This part joins the gear of a robot's wrist joint to the next link. Datum: the gear's output face, z = 0, positive outward.

- Gear: 35.5 mm centring bore, 2 mm deep; six M3 threads on a 44 mm circle. Its moving parts begin at z = -4.
- A 17 x 26 x 5 bearing for the motor shaft sits from z = -3 to 2. Its outer ring must slide, pushed by a spring 2 mm high on the outer side.
- A 9 mm wire tube is bonded in on the axis and ends at z = 9.2.
- The next link is a 65 mm socket whose floor, a narrow ledge round a 62 mm opening, rests at z = 9.2. Six M3 screws, 60° apart, come radially through its wall at z = 5.1 and reach 6.2 mm past its bore.
- Load: 28 N m of torque from the motor, up to 49 N m when the joint's brake slips; 15 N m of tilt.
- It rides on the arm, so every gram counts.
- 18,000 a year.

Everything here is round about one axis, so the flange is turned, then drilled. In steel it would weigh about 220 g; in 7075-T6 it weighs about 78 g and still gives strong M3 threads.

The body is a 9.2 mm disc, 64.96 mm across, that slides into the socket. A 2 mm hub centres in the gear, and a nose inside it carries the bearing pocket to z = -3, 1 mm short of the moving parts. The pocket is 7 mm deep: 5 for the bearing, 2 for the spring.

Six M3 screws go through to the gear, their heads sunk 3.4 mm, so that a 12 mm screw reaches 6.2 mm into it and no head stands in the way of the wires. The socket's ledge lies outside them. The radial threads are 7 mm deep and their drill ends at radius 24. The sunk heads reach radius 25, so the two rings of holes are staggered by 30°. At 49 N m each radial screw carries 49 / (6 × 0.0325) = 251 N.

The model, in FreeCAD:

```python
"""Small output flange. Here the gear's output face is at z = -49, and outward is -z."""

import math
import FreeCAD as App
import Part
from FreeCAD import Vector

out = -58.2
screw = 3
spline = -49
pitch_r = 17.75
out_circle = 22
out_screws = 6
out_seat = -54.8
front_bearing = -51
bearing = (8.5, 13, 5)
tube = 4.5
LEAD_IN = 0.4
SLIP = 0.02
BEARING_PLAY = 0.012
PITCH = {2: 0.4, 2.5: 0.45, 3: 0.5, 4: 0.7, 5: 0.8, 6: 1, 8: 1.25, 10: 1.5}
CLEAR = {2: 2.4, 2.5: 2.7, 3: 3.4, 4: 4.5, 5: 5.5, 6: 6.6, 8: 8.5}
LIP_BORE = 32.5
LIP = 7.2
LIP_SEAT = 7.7
LIP_SCREWS = 6
SPIGOT_THREAD = 7
WAVE = 2


def polar(radius, degrees, z=0.0):
    return Vector(radius * math.cos(math.radians(degrees)), radius * math.sin(math.radians(degrees)), z)


def spaced(count, start=0.0):
    return [start + k * 360 / count for k in range(count)]


def section(points):
    """A closed outline; its points are (radius, z)."""
    corners = [Vector(r, 0, z) for r, z in points]
    return Part.Face(Part.makePolygon(corners + corners[:1]))


def bolt_circle(radius, angles, z):
    return [(polar(radius, a, z), Vector(0, 0, 1)) for a in angles]


def radial_places(radius, z):
    return [(polar(radius, a, z), polar(1, a)) for a in spaced(LIP_SCREWS, 30)]


def drill(part, places, d, depth):
    """Holes that go down from each place, a point and its outward direction."""
    return part.cut([Part.makeCylinder(d / 2, depth, at, way * -1) for at, way in places])


def tap(part, places, size, depth):
    """Blind threads, drilled three pitches deeper."""
    part = drill(part, places, size, depth)
    return drill(part, places, size - PITCH[size], depth + 3 * PITCH[size])


def flange_outside():
    """From the face that meets the next link up to the hub that centres in the circular spline."""
    hub, top = pitch_r - SLIP, front_bearing + bearing[2]
    rim = [(LIP_BORE - SLIP - LEAD_IN, out), (LIP_BORE - SLIP, out + LEAD_IN), (LIP_BORE - SLIP, spline)]
    return [*rim, (hub, spline), (hub, spline + 2 - LEAD_IN), (hub - LEAD_IN, spline + 2), (bearing[1] + 2.5, spline + 2), (bearing[1] + 2.5, top)]


def flange_inside():
    ball, top, floor = bearing[1] + BEARING_PLAY, front_bearing + bearing[2], front_bearing - WAVE
    return [(ball + LEAD_IN, top), (ball, top - LEAD_IN), (ball, floor), (tube + 0.2, floor), (tube + 0.03, floor - LEAD_IN), (tube + 0.03, out)]


def head_room(size):
    return {3: 6, 4: 7.6, 5: 9.5, 6: 11}[size]


def make_small_output_flange():
    flange = section(flange_outside() + flange_inside()).revolve(Vector(0, 0, 0), Vector(0, 0, 1), 360)
    flange = drill(flange, bolt_circle(out_circle, spaced(out_screws), spline), CLEAR[screw], spline - out)
    flange = drill(flange, bolt_circle(out_circle, spaced(out_screws), out_seat), head_room(screw), out_seat - out)
    return tap(flange, radial_places(LIP_BORE, out + LIP_SEAT - LIP / 2), 3, SPIGOT_THREAD)


result = make_small_output_flange()
Part.show(result)
```
